Inside the coil of a contactor's DC magnet we need an iron core. It leads the flux from a steel yoke at the foot to a pole disc at the top, and holds the two apart.

The coil has a 35.6 mm bore and is 105.6 mm long. It stands on the yoke, and a rubber ring on top of it must end up squeezed to 2.4 mm under the disc. An M10 bolt comes up through the yoke and reaches 12.8 mm into the core. An M8 bolt through the pole disc reaches 15.4 mm into the other end. Both are on the axis.

The iron that follows the core has a section of 920 mm². When hot, and at 85% of its voltage, the coil gives only 1,960 ampere-turns, so little may be lost in the iron. The armature strikes the pole 1,000 times an hour. Make 2,000 a year.

With so few ampere-turns the core should fill the coil's bore with soft iron. I use S235 bright bar of 35 mm, which leaves 0.3 mm all round for sliding the coil on. Its 962 mm² slightly exceeds the 920 of the iron that follows.

The length is 108 mm: 105.6 for the coil and 2.4 for the squeezed ring. Yoke and disc clamp hard on the faced ends, so this length sets the squeeze, however tight the bolts are. Flat ends also avoid air gaps that would cost pull.

Each thread is 20 mm deep, M10 at the foot and M8 at the top. That leaves room beyond the bolts' tips and 68 mm of solid iron between. At the M10 hole 884 mm² remain.

Both ends have a 0.4 mm chamfer, so that no burr cuts the coil's lining. After facing and tapping, the core is annealed to restore its magnetic softness, then zinc plated.

The part in OpenSCAD (millimetres):

```openscad
// Core.

$fn = 96;

EDGE = 0.4;
CORE_L = 108;
CORE_D = 35;
// size and depth of each thread
CORE_TAP_TOP = [8, 20];
CORE_TAP_FOOT = [10, 20];
eps = 0.01;

// Blind hole, down from the origin.
module hole(diameter, depth) {
    translate([0, 0, -depth])
        cylinder(d = diameter, h = depth + eps);
}

// Upright cylinder with both rims chamfered.
module chamfered_cylinder(d, h, edge) {
    r = d / 2;
    rotate_extrude()
        polygon([
            [0, 0], [r - edge, 0], [r, edge],
            [r, h - edge], [r - edge, h], [0, h]
        ]);
}

module core() {
    difference() {
        chamfered_cylinder(CORE_D, CORE_L, EDGE);
        translate([0, 0, CORE_L])
            hole(CORE_TAP_TOP[0], CORE_TAP_TOP[1]);
        rotate([180, 0, 0])
            hole(CORE_TAP_FOOT[0], CORE_TAP_FOOT[1]);
    }
}

core();
```
